An exhaust condenser has a gas tube inside a water jacket. The same piece closes it at the bottom and at the top. The datum is the end of the jacket.

- Jacket tube: 27 mm bore. Gas tube: 22 mm outside, 20 mm bore, ending 3 mm inside the datum.
- At the bottom, a neck tube 10 mm outside with an 8 mm bore butts against the piece, 5 mm outside the datum. At the top, a hose nipple with an 8 mm foot enters it by 1 mm.
- A baffle 19.7 mm across rests on the bottom piece, 5 mm inside the datum.
- Condensate must run back down the neck with the condenser leaning 18°.
- Water at 1 bar must never reach the gas side.
- Steam at 121 °C.
- Two per condenser, 400 a year.

Using one shape at both ends means it must suit a butted tube and a socketed nipple. A collar 14 mm across and 5 mm long does both: the 10 mm neck lands on its face with room for a fillet weld, and its 8.1 mm bore takes the nipple's foot.

The piece is turned from 316L. A disc 26.8 mm across and 3 mm thick fits the jacket, and a 19.8 mm spigot, 2 mm long, centres the gas tube. Each tube is welded to the solid disc, so water and gas share no loose joint.

Inside, a funnel narrows from 18 mm to the bore over 4.5 mm. It slopes about 42°, and still 24° on the worst side when the condenser leans 18°, so condensate drains. The spigot keeps a 0.9 mm rim for the baffle.

CAD program (CadQuery, mm):

```python
"""Condenser end. Closes the water jacket; at the bottom, its funnel leads the condensate back to the neck.

Drawn as it sits at the top, with z = 0 at the end of the jacket; the bottom one is turned over.
"""

import cadquery as cq

TUBE_PLAY = 0.1
TUBE_WALL = 1
HOSE_FOOT = (8, 3)
SHELL_D = 30
SHELL_WALL = 1.5
END_T = 3
END_SPIGOT_L = 2
END_COLLAR = (14, 5)
CHAMBER_D = 22

END_R, END_SPIGOT_R, END_Z = SHELL_D / 2 - SHELL_WALL - 0.1, CHAMBER_D / 2 - TUBE_WALL - 0.1, -END_T - END_SPIGOT_L
END_PROFILE = [(END_SPIGOT_R, END_Z), (END_SPIGOT_R, -END_T), (END_R, -END_T), (END_R, 0), (END_COLLAR[0] / 2, 0), (END_COLLAR[0] / 2, END_COLLAR[1])]
END_BORE = HOSE_FOOT[0] + TUBE_PLAY
FUNNEL = [(END_SPIGOT_R - 0.9, END_Z), (END_BORE / 2, -0.5)]

# Half section as (radius, height): up the outside, down the bore and the funnel
end = (
    cq.Workplane("XZ")
    .polyline([*END_PROFILE, (END_BORE / 2, END_COLLAR[1]), *reversed(FUNNEL)])
    .close()
    .revolve(360, (0, 0), (0, 1))
)

result = end
```
